- Side-hung door of a toy oven, with a window; opens to 90 degrees.
- Opening: 249 x 295 mm. The pivot axis is 8 mm from the right upright.
- Clips, 9 mm wide inside, grip the two right-hand corners. They turn on 4 mm pins in 2 mm brackets on the upright. The pins' tips enter the door by 4.5 mm; bracket and clip, which is 1.5 mm thick, hold it 3.5 mm above the sill. Clip screws: 9 mm from the axis, 9.5 mm from the door's ends.
- Catch: 4 N, 11 mm from the left upright, centred 251.5 mm above the sill. Its upright strike has holes 33 mm apart.
- A shelf's ear stops the shut door: it touches the inner face 143 to 153 mm above the sill, within 20 mm of the left upright.
- Handle: two feet 149 mm apart, each with a 4 mm screw.
- Pane: 2 mm PET, 198 x 174 mm, on the inner face, centred 116.5 mm from the axis and 133.5 mm above the sill. Its eight holes, for 3 x 8 mm tapping screws, lie at the corners and mid-sides of a 184 x 160 mm rectangle.
- Opens at no more than 10 N at the handle's middle; bears 90 N there.
- Gaps under 5 mm; 10,000 a year.

The leaf is 9 mm MDF to suit the clips, routed in one piece with its window opening and painted. At 242 x 287.5 mm it leaves 3 to 4 mm all round.

The window is 170 x 146 mm with 8 mm corners. It leaves stiles 36 mm wide. The left one must hold both the pane's 14 mm lap and the 17 mm where the shelf's ear lands, which leaves about 5 mm between them.

The window sits low, so the top rail is 84.5 mm high. The handle's holes lie near the middle of this rail, 248 mm up the door, level with the catch. A pull there does not twist the leaf. At the handle's middle it takes 4 x 230 / 116.5 = 7.9 N to open. Nearer the hinge it takes more.

Handle screws are countersunk from inside. Eight pilot holes for the pane, two for the strike and two for the clips are 7 mm deep, so nothing shows in front. Edges are rounded to 1.5 mm.

The part in FreeCAD (millimetres):

```python
"""Oven door. The origin is on the pivot axis at the door's foot, 3.5 mm above the sill; +y points into the oven."""

import FreeCAD as App
import Part
from FreeCAD import Vector

T = 9
EASE = 1.5
WIDTH = 525
OPENING = 295  # height of the door openings
GAP = 3
PIVOT_SET = 4
END_FLOAT = 0.5
WINDOW_W, WINDOW_H, WINDOW_R, WINDOW_Z = 170, 146, 8, 130
PANE_LAP = 14
CLIP_L = 18
CLIP_T = 1.5
CLIP_SCREW_Z = 9.5
BRACKET_T = 2
PIN_ROOM = 5
CATCH_PITCH = 33
CATCH_AXIS = 11
HANDLE_PITCH, HANDLE_Z = 149, 248
PILOT3 = 2  # 3 mm tapping screws
CLEAR4 = 4.5
HEAD4 = 8
SHORT_PILOT = 7
BAY = (WIDTH - 3 * T) / 2
PIVOT_OUT = T / 2 + CLIP_T + BRACKET_T  # from the upright: the clip lies flat on the bracket when the door is square open
PIVOT_X = BAY / 2 - PIVOT_OUT
DOOR_Z = BRACKET_T + CLIP_T
DOOR_H = OPENING - 2 * DOOR_Z - END_FLOAT
OVEN_W = PIVOT_X + PIVOT_SET + BAY / 2 - GAP
PAIR = (-1, 1)
CATCH_HOLES = [i * CATCH_PITCH / 2 for i in PAIR]
PANE_HOLES = [(i * (WINDOW_W + PANE_LAP) / 2, j * (WINDOW_H + PANE_LAP) / 2) for i in (-1, 0, 1) for j in (-1, 0, 1) if i or j]
HANDLE_X = [-PIVOT_X + i * HANDLE_PITCH / 2 for i in PAIR]
OVEN_STRIKE_X = CATCH_AXIS - BAY / 2 - PIVOT_X

# The face toward +y
FACE = T / 2
INWARD = Vector(0, -1, 0)


def drill(x, z, diameter, depth):
    return Part.makeCylinder(diameter / 2, depth, Vector(x, FACE, z), INWARD)


def door(width, reach, window=False):
    """A leaf about its pivot axis; it reaches toward +x (1) or -x (-1)."""
    middle = reach * (width / 2 - PIVOT_SET)
    leaf = Part.makeBox(width, T, DOOR_H, Vector(middle - width / 2, -T / 2, 0))
    if window:
        opening = Part.makeBox(
            WINDOW_W, 2 * T, WINDOW_H, Vector(middle - WINDOW_W / 2, -T, WINDOW_Z - WINDOW_H / 2)
        )
        corners = [e for e in opening.Edges if abs(e.CenterOfMass.y) < 1e-6]
        leaf = leaf.cut(opening.makeFillet(WINDOW_R, corners))
    rims = [e for e in leaf.Edges if abs(abs(e.CenterOfMass.y) - T / 2) < 1e-6]
    leaf = leaf.makeFillet(EASE, rims)

    holes = [Part.makeCylinder(CLEAR4 / 2, PIN_ROOM, Vector(0, 0, z)) for z in (0, DOOR_H - PIN_ROOM)]
    holes += [
        drill(reach * CLIP_L / 2, z, PILOT3, SHORT_PILOT) for z in (CLIP_SCREW_Z, DOOR_H - CLIP_SCREW_Z)
    ]
    return leaf.cut(holes)


holes = []
for x in HANDLE_X:
    holes.append(drill(x, HANDLE_Z, CLEAR4, 2 * T))
    holes.append(Part.makeCone(HEAD4 / 2, 0, HEAD4 / 2, Vector(x, FACE, HANDLE_Z), INWARD))
holes += [drill(x - PIVOT_X, WINDOW_Z + z, PILOT3, SHORT_PILOT) for x, z in PANE_HOLES]
holes += [drill(OVEN_STRIKE_X, HANDLE_Z + z, PILOT3, SHORT_PILOT) for z in CATCH_HOLES]

leaf = door(OVEN_W, -1, window=True).cut(holes)

result = leaf
Part.show(result)
```
